This upright anchors the tether of a small underwater vehicle, and carries its electronics chassis while the hull tube is off. Measured aft from the hull's rear cap and up from the floor's top face, the tether's shackle needs a 10 mm hole at 160 and 71 mm, and pulls aft with 280 N. The cap has two M4 threads, 8 mm deep, at heights of 175 and 189 mm; the chassis on it weighs up to 1.5 kg, centred 80 mm ahead. The 12 mm floor has a mortise 16.2 mm long and 12.2 mm wide at 86 mm, with 4.5 mm screw holes 34 mm either side, and ends at 136 mm. A cross member 58 mm high stands on it, from 13 to 25 mm. Fittings 19 mm across and 10 mm long stand on the cap 36 mm above and below its axis, which is 182 mm up; an anode starts 8 mm to one side. Sea water, 50 a year.

Every interface lies in one upright plane, so a flat plate does the job. I rout it from 12 mm HDPE and drill its edges. Half its thickness is 6 mm, which clears the anode.

A nose 32 mm long and 36 mm high reaches the cap between the two fittings. Two M4 × 40 screws, with 1 mm washers under their heads, pass through it and 7 mm into the cap. The chassis pulls on the upper one with about 15 N × 80 / 29 = 41 N.

Around the shackle hole, 11 mm of plastic remains aft. The pull bears with 280 / (10 × 12) = 2.3 MPa. It also tips the post about the foot's after end: 280 × 71 / 84 puts 237 N on the forward floor screw, even without help from the nose. Beside the screw's hole, its barrel nut bears on 8 × 10 − 16 = 64 mm² of HDPE, with 237 / 64 = 3.7 MPa.

A tab locates the foot, and a four-cornered window lightens the plate. The forward edge starts at 36 mm on the floor and leans 24 mm toward the cap over 160 mm of height, so it passes the cross member's top with 36 − 24 × 58 / 160 − 25 = 2.3 mm to spare.

The part in CadQuery (millimetres):

```python
"""Stern post. x runs aft and y up; the rear cap's outer face lies at x = 96, and the floor's top at y = 12. It anchors the tether by an eye at its after end, and carries the rear cap while the tube is off."""

import cadquery as cq

SHEET = 12
KEEL_STERN = 232
STERN_FOOT, STERN_BOLTS, STERN_NOSE, STERN_SCREWS = 132, (148, 216), 32, (-7, 7)  # the stern post, and its screws' heights over the hull's axis
TETHER_EYE_Y, TETHER_EYE_D, TETHER_EYE_RIM = 256, 10, 16  # the shackle's hole, whose height is SURGE_Z: its x, its diameter, and the radius of the rim round it
NUT_D, NUT_IN, EDGE_HOLE = 8, 11, 24  # barrel nuts, their distance from the plate's edge, and the depth of the screw's hole
NUT_FOOT = 4  # from a nut's thread to its plain end, which stands on the floor of its pocket
NUT_HOLE = NUT_D + 0.2
TAB_L = 16
TAB_DEPTH = 11
DOG_BONE = 3.1
STERN_TAB = sum(STERN_BOLTS) / 2
CLEAR = {2: 2.4, 3: 3.4, 4: 4.5, 5: 5.5, 6: 6.6}
HULL_Z = 194
HULL_L = 290
RING_Y = -225
RING_T = 8
FLANGE_Y = RING_Y + RING_T
FLANGE_T = 13
HULL_Y = FLANGE_Y + FLANGE_T
CAP_Y = HULL_Y + HULL_L
CAP_T = 10
CAP_OUTSIDE = CAP_Y + CAP_T
SURGE_Z = 83


def plate(points):
    """A polygon, as thick as the sheet; a third number rounds that corner."""
    body = cq.Workplane("XY").polyline([p[:2] for p in points]).close().extrude(SHEET)
    for x, y, size in (p for p in points if len(p) > 2):
        body = body.edges(cq.selectors.NearestToPointSelector((x, y, SHEET / 2))).fillet(size)
    return body


def drill(plane, origin, places, d, depth):
    """Round cutters at places on a plane, along its normal."""
    return cq.Workplane(plane, origin=origin).pushPoints(places).circle(d / 2).extrude(depth)


def screw_hole(x, d):
    """A blind hole up from the plate's foot; it ends in the drill's point."""
    return (
        cq.Workplane("XY", origin=(x, SHEET, SHEET / 2))
        .polyline([(0, 0), (d / 2, 0), (d / 2, EDGE_HOLE), (0, EDGE_HOLE + 0.3 * d)])
        .close()
        .revolve(360, (0, 0, 0), (0, 1, 0))
    )


BONE_IN = 0.68 * DOG_BONE  # from each wall of an inside corner to the centre of its relief

neck, chin, nape, crown = CAP_OUTSIDE + STERN_NOSE, HULL_Z - 22, HULL_Z - 18, HULL_Z + 14
tail = [(TETHER_EYE_Y + TETHER_EYE_RIM, SURGE_Z + z, TETHER_EYE_RIM) for z in (-7, 10)]
outline = [(STERN_FOOT, SHEET), (KEEL_STERN, SHEET), *tail, (neck, nape, 4), (neck, crown, 1), (CAP_OUTSIDE, crown, 1), (CAP_OUTSIDE, chin, 1), (CAP_OUTSIDE + 12, chin, 3.5)]
window = [(144, 42, 8), (224, 42, 8), (240, 88, 8), (127, 156, 6)]

# A tab with a lead-in, and its root relieved for the router bit
tab = (
    cq.Workplane("XY")
    .center(STERN_TAB, SHEET - TAB_DEPTH)
    .rect(TAB_L, 2 * (TAB_DEPTH + 1))
    .extrude(SHEET)
    .intersect(
        cq.Workplane("XY", origin=(STERN_TAB, SHEET, 0))
        .polyline([
            (-TAB_L / 2, 1),
            (-TAB_L / 2, 1 - TAB_DEPTH),
            (1 - TAB_L / 2, -TAB_DEPTH),
            (TAB_L / 2 - 1, -TAB_DEPTH),
            (TAB_L / 2, 1 - TAB_DEPTH),
            (TAB_L / 2, 1),
        ])
        .close()
        .extrude(SHEET)
    )
)
reliefs = [(STERN_TAB + s * (TAB_L / 2 + BONE_IN), SHEET - BONE_IN) for s in (-1, 1)]

post = (
    plate(outline)
    .cut(plate(window))
    .union(tab)
    .cut(drill("XY", (0, 0, 0), reliefs, 2 * DOG_BONE, SHEET))
    .cut(drill("XY", (0, 0, 0), [(TETHER_EYE_Y, SURGE_Z)], TETHER_EYE_D, SHEET))
    .cut(drill("YZ", (CAP_OUTSIDE, 0, 0), [(HULL_Z + z, SHEET / 2) for z in STERN_SCREWS], CLEAR[4], STERN_NOSE))
)

# The barrel nuts' blind pockets, and the screws' holes across them
post = post.cut(drill("XY", (0, 0, SHEET), [(x, SHEET + NUT_IN) for x in STERN_BOLTS], NUT_HOLE, -(SHEET / 2 + NUT_FOOT)))
for x in STERN_BOLTS:
    post = post.cut(screw_hole(x, CLEAR[4]))

result = post
```
